When an aircraft's refuelling port is shut, this ring keeps fuel from creeping past the valve disc. Heights are above the flat metal seat.

- It is carried by an aluminium disc, on a flat land at +1.9 that runs from 32.6 to 36.6 mm radius.
- At 32.6 mm the disc steps down to a metal shoulder, which rests on the seat and takes the thrust.
- The seat is flat out to 37.2 mm radius.
- Fuel presses from the outer side, at 0 to 380 kPa, proof 760.
- A spring closes the disc with 53 N.
- The ring must not come off in a fuel jet of 2,270 L/min.
- Jet fuel, −54 to +71 °C.
- 2,000 a year.

With only 53 N to close it when there is no pressure, a solid rubber ring would be too stiff. The seal is a thin lip that bends. It is nitrile, in a low-temperature compound, compression moulded and bonded onto the primed disc, so the jet has no loose edge to lift.

A 0.8 mm layer covers the land out to 36.2 mm radius. From it the lip leans outward to a flat tip 0.4 mm wide at 35.1 mm radius. Its outer side is undercut by 0.9 mm, so fuel pressure gets behind the lip and presses it onto the seat.

Free, the tip stands 0.35 mm below the seat's plane. That is 16 percent of the 2.25 mm from land to tip, and the shoulder stops it from going further. Dry, the spring may not bring the shoulder fully down, so the squeeze can be less; a leak test without pressure has to prove it.

CAD program (CadQuery, mm):

```python
"""Poppet seal."""

import cadquery as cq

SEAT_Z = -6.5
SHOULDER_R, LAND_Z = 32.6, -4.6  # the shoulder lands on the seat, and sets the lip's squeeze
SEAL_R, SEAL_T, LIP_R, LIP_TIP, LIP_LEAN, LIP_SQUEEZE = 36.2, 0.8, 35.1, 0.4, 0.9, 0.35  # fuel presses the lip on the seat

face, tip = LAND_Z - SEAL_T, SEAT_Z - LIP_SQUEEZE
seal = (
    cq.Workplane("XZ")
    .polyline([
        (SHOULDER_R, LAND_Z), (SHOULDER_R, face - LIP_TIP), (LIP_R - LIP_TIP, tip), (LIP_R, tip), (LIP_R - LIP_LEAN, face),
        (SEAL_R, face), (SEAL_R, LAND_Z),
    ])
    .close()
    .revolve(360, (0, 0, 0), (0, 1, 0))
    .edges("%CIRCLE")
    .edges(cq.selectors.RadiusNthSelector(1))  # the lip's root, under the face
    .fillet(LIP_TIP)
)

result = seal
```
